- Spaces and ties the floor and roof plates at the nose of a quadcopter.
- The plates' facing surfaces are 28 apart.
- An M3 screw enters each end: up to 5.5 deep from below, 4 from above. Set at 0.5 N m, the lower screw pulls with about 830 N.
- The front pair stands 25 apart between axes, and a camera up to 20 wide tilts between them.
- In a nose-first fall the post is squeezed and bent; no rated value.
- Damp grass, 0 to 35 °C; every gram counts.
- Annual quantity: 4,000.

With axes 25 apart and 20 to stay free, the post can be no thicker than 5. A plain round bar of that size is quick to turn, and aluminium 7075-T6 gives strength at low weight. Black anodising protects it in the wet.

The thinnest section is the end face, between the edge's chamfer and the thread's mouth: (4.6² − 3.3²) × π / 4 = 8.1 mm². A tight screw puts 830 / 8.1 = 102 MPa there, far below what the alloy takes.

Each end is threaded M3 for 7.5, which leaves 2 beyond the longest screw, and drilled 9 deep to give the tap room. The middle 8.5 mm stays solid. The thread's mouth opens to 3.3 to start the screw, and the edges have a 0.2 chamfer. Both ends are alike, so it can't be fitted wrong way up.

The model, in build123d:

```python
"""Long standoff."""

import math
from build123d import *

ARM_T = 5.5
PLATE_T = 2.5
SHORT_POST = 20
LONG_POST = SHORT_POST + ARM_T + PLATE_T
M3 = 3
M3_TAP_DRILL = 2.5
DRILL_POINT = 118
POST_D, POST_CHAMFER = 5, 0.2
POST_THREAD, POST_DRILL, POST_MOUTH = 7.5, 9, 3.3  # at each end
POST_DRILL_TIP = POST_DRILL + M3_TAP_DRILL / 2 / math.tan(math.radians(DRILL_POINT / 2))
STANDING = (Align.CENTER, Align.CENTER, Align.MIN)
length = LONG_POST

with BuildPart() as post:
    Cylinder(POST_D / 2, length, align=STANDING)
    chamfer(post.edges().filter_by(GeomType.CIRCLE), POST_CHAMFER)
    for end, way in ((0, 1), (length, -1)):
        with BuildSketch(Plane.XZ):
            bore = [(0, 0), (POST_MOUTH / 2, 0), (M3 / 2, (POST_MOUTH - M3) / 2), (M3 / 2, POST_THREAD), (M3_TAP_DRILL / 2, POST_THREAD),
                    (M3_TAP_DRILL / 2, POST_DRILL), (0, POST_DRILL_TIP)]
            Polygon([(r, end + way * depth) for r, depth in bore], align=None)
        revolve(axis=Axis.Z, mode=Mode.SUBTRACT)

result = post.part
```
